Two round plates of a robot, both 400 mm across, lie 87 mm apart, face to face. Posts carry the upper one. At the left and right rims we want a slim tie between the plates; please design it. Forty a year.

Datum: the plates' common axis. Each plate has a hole for an M4 screw 180 mm out. The screws come from the far sides, down through the upper plate and up through the lower one, so nobody can hold a nut in the gap.

If the ties alone had to resist a 100 N sideways pull on the robot's arm, each would see about 100 N along its length, pulling or pushing. A laser scanner looks through the gap, so keep the tie under 25 mm wide. Nothing may stand out beyond the plates' rims. Splashes and humid air.

I bend the tie from one laser-cut strip into a U, 87 mm high over its feet, open towards the robot's middle. The strip is 20 mm wide, inside the scanner's limit. Its outer face stands 199 mm out, so even its corners stay within the 200 mm rim.

The web is offset from the screws, so the load bends the feet: 100 N × 18 mm = 1.8 N m. On the 14.6 × 2 mm left beside the screw's hole that gives 185 MPa, just below the roughly 190 MPa at which 5052-H32 yields, and that without any help from the posts. At 1.5 mm it would be 330 MPa and bend for good. The inner bend radius is 2 mm, which this alloy takes.

Each foot has a 5.4 mm hole for an M4 clinch nut, so the screws find a fixed thread inside the gap. The strip is powder coated against splashes, with these holes plugged.

The model, in FreeCAD:

```python
"""Stay. The origin lies on the screws' axis, on the upper face of the lower plate. X points outward, so the plates' common axis is at X = -180."""

import FreeCAD as App
import Part
from FreeCAD import Vector

CLINCH_HOLE = 5.4  # M4 clinch nut
TOP_Z = 163
DECK_Z = 250
GAP = DECK_Z - TOP_Z
STAY_X, STAY_W, STAY_T, STAY_SCREW_X = 199, 20, 2, 180


def rod(d, z0, z1):
    return Part.makeCylinder(d / 2, abs(z1 - z0), Vector(0, 0, min(z0, z1)))


def rounded_block(inset, radius):
    """A block from X = -9 to the stay's back, less the inset, with its two back edges along Y rounded."""
    x_end = STAY_X - STAY_SCREW_X - inset
    block = Part.makeBox(x_end + 9, STAY_W, GAP - 2 * inset, Vector(-9, -STAY_W / 2, inset))
    edges = [e for e in block.Edges
             if abs(e.CenterOfMass.x - x_end) < 1e-4 and abs(e.CenterOfMass.y) < 1e-4]
    return block.makeFillet(radius, edges)


stay = rounded_block(0, 2 * STAY_T).cut(rounded_block(STAY_T, STAY_T))
stay = stay.cut(rod(CLINCH_HOLE, 0, GAP))

result = stay
Part.show(result)
```
